The face half of a service robot's head holds a depth camera of 90 × 25 × 25 mm behind a clear 100 × 34 × 2 mm pane with corners of 8 mm radius. All distances run from the tilt axis toward the face: the rear half meets it at 12 mm, with M3 threads at (±59, ±24) across and up; the camera's carrier plate lies at 21.8 mm, with 3.4 mm holes on 60 × 38; and the outside continues the rear half's drum, 56 mm in radius and 152 mm wide with rounded ends. A plug enters the camera's end, and a 10 mm neck plate on the middle plane swings to within 51 degrees of the face's direction. It is used indoors in full view of visitors, and 50 are made a year.

A closed, rounded shell with posts inside and only fifty a year calls for printing. I use PA12, painted, with 2.5 mm walls that thin to 2.1 mm where the ends begin to round.

The face is cut flat at 49.3 mm. The pane sits flush in a 2 mm recess with 0.3 mm of play all round, and the camera's front ends 0.5 mm behind it. A print may be out by 0.3 mm, which still leaves 0.2 mm. With the face at 49 mm the gap would be only 0.2 mm, and such a print would press the camera on the pane by 0.1 mm. The opening is 92 × 27 mm, 1 mm wider than the camera on each side.

Four 9 mm posts stand above and below the camera, which leaves its ends free for the plug. They hold M3 inserts, because the camera may have to come out again. The screws to the rear half go in from the face through deep counterbores, with 6 mm of plastic under their heads.

A slot 13 mm wide in the chin starts 45 degrees from the face's direction and clears the neck by 1.5 mm on each side.

The part in build123d (millimetres):

```python
"""Head front. The face, turned down to the work, with the window of the depth camera"""

import math
from build123d import *

CLEAR = {2: 2.4, 2.5: 2.9, 3: 3.4, 4: 4.5, 5: 5.5, 6: 6.6, 8: 9}
COUNTERBORE = {2: 4.4, 2.5: 5, 3: 6.2, 4: 7.8, 5: 9.5, 6: 11}
INSERT = (4, 6)  # M3, set hot: hole, length
NECK_T = 10
GAZE = 55
HEAD_ROWS = [(0, 56, 57), (10, 56, 57), (20, 56, 57), (30, 56, 58), (39, 56, 61), (47, 56, 69), (54, 55, 81), (61, 54, 88), (68, 52, 87), (73, 48, 80), (76, 41, 68)]  # x, radius, height of the crown or ear
HEAD_WALL, HEAD_FACE, HEAD_SPLIT, VISOR = 2.5, 49.3, 12, (100, 34, 2)
HEAD_SCREWS = [(x, y) for x in (-59, 59) for y in (-24, 24)]
HEAD_CAMERA = (90, 25, 25)
CAMERA_PLATE_HOLES = (60, 38)
STANDING, HANGING = (Align.CENTER, Align.CENTER, Align.MIN), (Align.CENTER, Align.CENTER, Align.MAX)


def corners_of(size, z, centre=(0, 0)):
    return [(centre[0] + i * size[0] / 2, centre[1] + k * size[1] / 2, z) for i in (-1, 1) for k in (-1, 1)]


def facing(normal, points):
    return [Plane(point, z_dir=normal).location for point in points]


def holes(normal, points, d, depth):
    """Holes into a face that looks along normal."""
    with Locations(*facing(normal, points)):
        Cylinder(d / 2, depth, align=HANGING, mode=Mode.SUBTRACT)


def counterbored(normal, points, d, depth, sunk):
    holes(normal, points, CLEAR[d], depth)
    holes(normal, points, COUNTERBORE[d], sunk)


def studs(normal, points, d, height):
    with Locations(*facing(normal, points)):
        Cylinder(d / 2, height, align=STANDING)


def outline(points, plane=Plane.XY):
    """A polygon; a point's third number rounds its corner."""
    face = Face(Wire.make_polygon([p[:2] for p in points]))
    for x, y, *radius in points:
        if radius and radius[0]:
            face = face.fillet_2d(radius[0], [face.vertices().sort_by_distance((x, y, 0))[0]])
    return plane * (face if face.normal_at().Z > 0 else -face)


def rounded(xs, ys, radius, plane=Plane.XY):
    return outline([(xs[0], ys[0], radius), (xs[1], ys[0], radius), (xs[1], ys[1], radius), (xs[0], ys[1], radius)], plane)


def square(size, radius, plane=Plane.XY):
    return rounded((-size[0] / 2, size[0] / 2), (-size[1] / 2, size[1] / 2), radius, plane)


FACE = Plane((0, 0, 0), x_dir=(1, 0, 0), z_dir=(0, -math.cos(math.radians(GAZE)), -math.sin(math.radians(GAZE)))).location  # z looks out of the face
HEAD_SIDE = HEAD_ROWS[-1][0]


def head_body():
    """A drum across the robot, whose crown rises into an ear at each end; drawn about the tilt axis."""
    sections = []
    for x, r, crown in [(-x, r, crown) for x, r, crown in reversed(HEAD_ROWS) if x] + HEAD_ROWS:
        turns = [math.radians(a) for a in range(0, 360, 20)]
        reach = [r + (crown - r) * math.exp(-(((a + math.pi) % math.tau - math.pi) / 0.55) ** 2) for a in turns]
        points = [Vector(x, far * math.sin(a), far * math.cos(a)) for a, far in zip(turns, reach)]
        points = points[9:] + points[:9]
        sections.append(Face(Wire([Edge.make_spline(points, periodic=True, parameters=list(range(len(points) + 1)))])))
    with BuildPart(mode=Mode.PRIVATE) as body:
        loft(sections)
        split(bisect_by=Plane(FACE).offset(HEAD_FACE), keep=Keep.BOTTOM)
    return body.part


def head_room():
    r, end = HEAD_ROWS[0][1] - HEAD_WALL, HEAD_SIDE - HEAD_WALL - 0.5
    with BuildPart(mode=Mode.PRIVATE) as room:
        revolve(outline([(-end, 0), (end, 0), (end, r - 13), (end - 5, r - 5), (end - 16, r - 1), (40, r), (-40, r), (16 - end, r - 1), (5 - end, r - 5), (-end, r - 13)]), Axis.X)
        split(bisect_by=Plane(FACE).offset(HEAD_FACE - VISOR[2] - 2), keep=Keep.BOTTOM)
    return room.part


def head_shell(keep):
    """One half of the hollow head, with its bosses and the slot that the neck swings in."""
    outer, room = head_body(), head_room()
    swing = [(0, 0), *((-90 * math.cos(math.radians(a)), -90 * math.sin(math.radians(a))) for a in (100, 140, 185, 237))]
    with BuildPart(mode=Mode.PRIVATE) as inside:
        add(room)
        with Locations(*(FACE * Pos(x, y) for x, y in HEAD_SCREWS)):
            Cylinder(5, 120, mode=Mode.SUBTRACT)
    with BuildPart(mode=Mode.PRIVATE) as shell:
        add(outer)
        add(inside.part, mode=Mode.SUBTRACT)
        extrude(outline(swing, Plane.YZ), NECK_T / 2 + 1.5, both=True, mode=Mode.SUBTRACT)
        split(bisect_by=Plane(FACE).offset(HEAD_SPLIT), keep=keep)
    return shell.part


def on_face(points, z):
    return [(FACE * Pos(x, y, z)).position for x, y in points]


FACE_WAY = Plane(FACE).z_dir
CAMERA_BACK = HEAD_FACE - VISOR[2] - HEAD_CAMERA[2] - 0.5  # the gap to the pane, more than a print's error of 0.3
CAMERA_POSTS = [(x, y) for x, y, _ in corners_of(CAMERA_PLATE_HOLES, 0)]

half = head_shell(Keep.TOP)
with BuildPart() as shell:
    add(half)
    studs(FACE_WAY, on_face(CAMERA_POSTS, CAMERA_BACK), 9, HEAD_FACE - CAMERA_BACK - 3)
    extrude(square((VISOR[0] + 0.6, VISOR[1] + 0.6), 8.3, Plane(FACE).offset(HEAD_FACE - VISOR[2])), 5, mode=Mode.SUBTRACT)
    extrude(square((HEAD_CAMERA[0] + 2, HEAD_CAMERA[1] + 2), 4, Plane(FACE).offset(CAMERA_BACK)), 30, mode=Mode.SUBTRACT)
    holes(-FACE_WAY, on_face(CAMERA_POSTS, CAMERA_BACK), INSERT[0], INSERT[1] + 2)
    counterbored(FACE_WAY, on_face(HEAD_SCREWS, HEAD_FACE), 3, HEAD_FACE - HEAD_SPLIT, HEAD_FACE - HEAD_SPLIT - 6)

result = shell.part
```
